An air damper swings under a stove's firebox floor on a single M4 screw. I need the pivot piece between screw and damper.

Taking the floor's underside as zero and measuring downward: the damper plate lies at 0–2 mm and has a 10.3 mm hole. Below it sits a wave washer, 10.5 mm bore, 18 mm outside, 2 mm high when free. Squeezed to 1.5 mm it presses with about 250 N, which gives the friction that holds the damper's setting. The screw must be fully tight without changing that squeeze, and its head is 8 mm across.

The damper turns 13° each way, dry, in a hot place where oil would burn off. The plate is painted mild steel. Quantity is 1,500 a year.

Tightening the screw must not clamp the damper, so the piece has a sleeve that seats on the floor and takes the screw's force itself. Its length is the plate's 2 mm plus the washer's 1.5 mm: 3.5 mm. The squeeze is then set by a turned length and not by the fitter.

The sleeve is 10 mm in diameter, giving 0.3 mm of play in the damper and 0.5 mm in the washer. A flange 20 mm across and 2 mm thick supports the whole 18 mm washer. The bore is 4.3 mm for the M4 screw.

I choose C360 brass because it runs dry against steel and machines quickly. The bush is turned and drilled from bar in one chucking, so sleeve, flange and bore are true to each other.

The model, in FreeCAD:

```python
"""Damper bush."""

import FreeCAD as App
import Part
from FreeCAD import Vector

SHEET = 2
WAVE_FREE = 2
WAVE_SET = 0.5
DAMPER_GAP = WAVE_FREE - WAVE_SET
BUSH_D = 10
DAMPER_BORE = 4.3
BUSH_FLANGE_D = 20
BUSH_FLANGE_T = 2
DAMPER_SLEEVE = SHEET + DAMPER_GAP
sleeve = DAMPER_SLEEVE
bore = DAMPER_BORE

bush = Part.makeCylinder(BUSH_D / 2, sleeve)
flange = Part.makeCylinder(BUSH_FLANGE_D / 2, BUSH_FLANGE_T, Vector(0, 0, sleeve))
hole = Part.makeCylinder(bore / 2, sleeve + BUSH_FLANGE_T + 2, Vector(0, 0, -1))
bush = bush.fuse(flange).cut(hole).removeSplitter()

result = bush
Part.show(result)
```
